A drone's moulded plastic propeller blade folds about an 8 mm steel shoulder bolt, and this part lines the hole in its root; the plastic is moulded round it. The root is 36 mm across and 14.3 mm thick, lies between two flat plastic washers, and pulls on the bolt with 6.5 kN at full speed, in rain and crop spray. There are eight blades on a craft, so 8,000 are needed a year.

Straight on the bolt, the pull would press the plastic with 6,500 / (8 × 14.3) = 57 MPa, in a hole that also has to turn. A metal bush spreads it: at 14 mm outside, the plastic sees 32 MPa.

I choose free-cutting brass C360. It runs well on a steel bolt, doesn't rust and turns quickly, which counts at 8,000 a year. Each bush is knurled for the plastic to grip, then drilled, reamed and parted off from 14 mm bar in one chucking. The knurl comes first, as rolling it could squeeze a finished bore.

With a smooth outside, the bush could come loose and turn in the plastic. I give it a straight knurl of 1 mm pitch: 44 grooves, 0.4 mm deep and 4 mm long. At a friction of 0.3, the bolt tries to turn the bush with 6,500 × 0.3 × 4 = 7,800 N mm, which is 1,110 N at the outside. The plastic in the grooves' mouths, 44 × 4 × 0.8 = 141 mm², then sees 8 MPa of shear, which is little for the blade's glass-filled nylon.

The knurl keeps to the middle because the blade is moulded in two shots. The first is a core, 5.2 mm thick round the bush, and its mould has to close on a plain outside, or plastic would run out along the grooves. The band is turned down to 13.7 mm before it is rolled, so that the crests come up to 14 mm.

The bore is 8.03 mm, a close running fit, so that the blade doesn't rock. The length is the root's full 14.3 mm, so both ends lie flush with the plastic and bear on the washers with it. One end of the bore has a 0.5 mm chamfer to lead the bolt in.

The model, in CadQuery:

```python
"""Blade bush."""

import cadquery as cq

LEAD_IN = 0.5
PIN_D = 8
PIN_HOLE = PIN_D + 0.03
ROOT_T = 14.3
EYE_D, EYE_BORE = 14, PIN_HOLE  # a brass bush, moulded in
KNURL_L, KNURL_DEPTH, KNURL_GROOVES = 4, 0.4, 44  # straight, 1 mm pitch; the core's mould closes on the plain ends


bush = (
    cq.Workplane("XY")
    .circle(EYE_D / 2)
    .circle(EYE_BORE / 2)
    .extrude(ROOT_T)
    .faces(">Z")
    .edges(cq.selectors.RadiusNthSelector(0))
    .chamfer(LEAD_IN)
)
knurl = (
    cq.Workplane("XY")
    .workplane(offset=(ROOT_T - KNURL_L) / 2)
    .polarArray(EYE_D / 2, 180 / KNURL_GROOVES, 360, KNURL_GROOVES)
    .polygon(4, 2 * KNURL_DEPTH)  # its inner corner cuts the groove
    .extrude(KNURL_L)
)

result = bush.cut(knurl)
```
